- Where the copper wire of a small motor's rotor crosses from slot to slot, it passes close to the steel shaft. This part keeps the two apart. One sits at each end of the rotor core, and one design is to serve both.
- Shaft: ground, 4.0 mm.
- Datum: the end face of the core. The next part on the shaft starts 5 mm from it: a 6 mm brass spacer at one end, the commutator at the other.
- The core's slots bottom on a 7.6 mm circle.
- The enamelled wire is pulled tight over this part, then varnished.
- 24 V DC. The winding gets warm in use, and hot in a jam until the fuse blows.
- It turns with the rotor at about 5,850 rpm and carries no torque.
- 400,000 a year, two in each motor.

This is an insulating tube that must not give way under tight wire or soften against a warm winding. Glass-filled PBT does both, and the grade is flame retardant. At 400,000 a year it is moulded.

The length is the full 5 mm between the core and the next part, so no bare shaft is left for the wire to touch.

The outside is 6 mm at the core. That is 0.8 mm inside the slot bottoms all round, so the sleeve doesn't stand in the way of wire leaving a slot.

Outside and bore both taper by 0.6° in the same direction, narrowing away from the core. The part leaves its mould easily and the wall stays 0.9 mm throughout. The bore is 4.1 mm at its narrow end, which slides over the shaft by hand. It needs no grip, because wire and varnish fix it. Turned round, the same sleeve fits the other end.

CAD program (CadQuery, mm):

```python
"""Shaft sleeve. Keeps the end turns off the shaft; z = 0 lies on the core."""

from math import radians, tan
import cadquery as cq

LEAST_DRAFT = 0.6
END_TURNS = 5
SLEEVE_D, SLEEVE_BORE, SLEEVE_L = 6, 4.1, END_TURNS

sleeve = (
    cq.Workplane("XY")
    .circle(SLEEVE_D / 2)
    .extrude(SLEEVE_L, taper=LEAST_DRAFT)
    .cut(cq.Solid.makeCone(SLEEVE_BORE / 2 + SLEEVE_L * tan(radians(LEAST_DRAFT)), SLEEVE_BORE / 2, SLEEVE_L))
)

result = sleeve
```
